Two upright shafts, one above the other, must turn together although they may stand up to 1 mm out of line. The upper shaft ends in a 6 mm square, below an 8 mm round shoulder that stands 0.25 mm under its bearing, and has a tail to be peened over beneath the link; the lower carries a crank with a 5 mm upright pin, 14.2 mm from its axis, full in diameter for 4 mm above the crank's top face. This link sits on the upper shaft between that face and a plastic bearing 3.8 mm above it, and on assembly must pass down a 36 mm round hole centred on the shaft. It passes up to 3 N m; the crank is at about 270 °C and the bearing should stay near 155 °C, so little heat may cross. The yearly need is 3,000.

A flat arm with an open fork drives the pin sideways and lets it slide lengthwise, which takes up the 1 mm between the axes. I cut it by laser from 2 mm 304. That steel conducts heat poorly, and the fork touches the pin along one line only 2 mm high.

The slot is 5.2 mm wide, 0.2 mm over the pin, since it keeps its laser-cut edge. It reaches 1.2 mm further in than the pin needs and is open at the end. The outside is cut to a 17.5 mm radius, so the arm passes the 36 mm hole.

At 3 N m the pin pushes with 3,000 / 14.2 = 211 N. The arm is 13 mm wide, which leaves prongs of 3.9 mm. They bend with under 120 MPa even with the pin 1 mm further out, against about 140 MPa for 304 at 155 °C. The 6.1 mm square slips over the shaft, up to the shoulder. The shaft's tail is then peened into a 0.6 mm head under the arm, which holds it up and leaves 3.8 - 0.25 - 2 - 0.6 = 0.95 mm above the crank.

CAD program (FreeCAD, mm):

```python
"""Drive arm. Its fork touches the pin along one 2 mm line, so little heat reaches the plastic bearing, and the shafts may stand out of line.
The upper shaft's axis is the z axis, and the pin lies toward -x. z = 0 is the arm's underside, 1.55 mm above the crank's top face."""

import FreeCAD as App
import Part
from FreeCAD import Vector

SQUARE = 6
COUPLING_D = 35
PIN_R = 14.2
PIN_D = 5
ARM_T, ARM_W, ARM_SQUARE, FORK_W = 2, 13, SQUARE + 0.1, PIN_D + 0.2


def tongue(x_end, width):
    """Plate from outside the coupling's rim to a round end centred on x_end."""
    r = width / 2
    arc = Part.Arc(Vector(x_end, -r, 0), Vector(x_end + r, 0, 0), Vector(x_end, r, 0)).toShape()
    sides = Part.makePolygon([
        Vector(x_end, r, 0),
        Vector(-COUPLING_D, r, 0),
        Vector(-COUPLING_D, -r, 0),
        Vector(x_end, -r, 0),
    ])
    return Part.Face(Part.Wire([arc] + sides.Edges)).extrude(Vector(0, 0, ARM_T))


fork = tongue(1.2 - PIN_R, FORK_W)
square = Part.makeBox(ARM_SQUARE, ARM_SQUARE, ARM_T, Vector(-ARM_SQUARE / 2, -ARM_SQUARE / 2, 0))

arm = (
    tongue(0, ARM_W)
    .common(Part.makeCylinder(COUPLING_D / 2, ARM_T))
    .cut(fork)
    .cut(square)
)

result = arm
Part.show(result)
```
